Four of these carry a spray drone of 35 kg, which lands at 1 m/s on level ground, its rotors still lifting its weight, and must spring back undamaged. Heights are from the ground: the top stands upright in a socket of 18.1 mm bore that reaches from 402.5 down to 367.5, with an M4 cross screw at 380.5; clamps of 18.05 mm bore, joined to the other legs by rails, grip it from 224 to 260; and a rubber foot with a 17.4 mm bore, 14 mm deep, ends in a ball of 11 mm radius about the leg's end. The tops stand on a 260 mm square, with the cross screws along its diagonals, and the feet must stand at least 130 mm further out along these, against tipping; spray and rinsing wet the legs, and 800 are needed a year.

Four legs share 35 x 1² / 2 = 17.5 J. A bent tube can be upright in its clamps, splayed at the foot and a spring in one piece. I bend 18 mm 6061 in the softer T4 state, at 54 mm radius, three diameters, then age it to T6 and anodise it.

The knee is 125 mm up and the shin leans out by 53 degrees, which puts the foot 114 x tan 53 = 151 mm out. The wall follows from the energy. At 3 mm the section modulus is 460 mm³, so the leg yields at 127 N m, or 840 N at the foot. Bending along shin and thigh then stores about 6 J a leg, 24 J in all. A 1.5 mm wall would store 16 J and stay bent.

A 4.2 mm cross hole, 22 mm below the top, takes the socket's screw. The leg slides out downwards when it needs changing.

CAD program (build123d, mm):

```python
"""Leg. z = 0 is its top, 402.5 above the ground; the shin leans out towards +x."""

from math import cos, radians, sin
from build123d import *

ARM_Z = 425
PLATE_T = 2.5
PLATE_GAP = 40
FLOOR_Z = ARM_Z - PLATE_GAP / 2
LEG_D = 18
LEG_WALL = 3  # springs back from a landing at 1 m/s with a full tank
LEG_TOP = FLOOR_Z - PLATE_T
KNEE_Z, KNEE_R, SPLAY = 125, 54, 53
FOOT_D = 22
SHIN_L = (KNEE_Z - FOOT_D / 2) / cos(radians(SPLAY))
SOCKET_BOLT = 22
UP = (Align.CENTER, Align.CENTER, Align.MIN)
X = Vector(1, 0, 0)
Z = Vector(0, 0, 1)


def boss(start, way, diameter, length, mode=Mode.ADD):
    with Locations(Plane(start, z_dir=way)):
        Cylinder(diameter / 2, length, align=UP, mode=mode)


def bore(mouth, way, diameter, depth, lead_in=0):
    boss(mouth, way, diameter, depth, Mode.SUBTRACT)
    if lead_in:
        with Locations(Plane(mouth, z_dir=way)):
            Cone(diameter / 2 + lead_in, diameter / 2, lead_in, align=UP, mode=Mode.SUBTRACT)


THIGH_L = LEG_TOP - KNEE_Z
SHIN = Vector(sin(radians(SPLAY)), 0, -cos(radians(SPLAY)))
ANKLE = -Z * THIGH_L + SHIN * SHIN_L

with BuildPart() as leg:
    with BuildLine():
        FilletPolyline((0, 0, 0), (0, 0, -THIGH_L), ANKLE, radius=KNEE_R)
    with BuildSketch():
        Circle(LEG_D / 2)
        Circle(LEG_D / 2 - LEG_WALL, mode=Mode.SUBTRACT)
    sweep()
    bore((LEG_D, 0, -SOCKET_BOLT), -X, 4.2, 2 * LEG_D)

result = leg.part
```
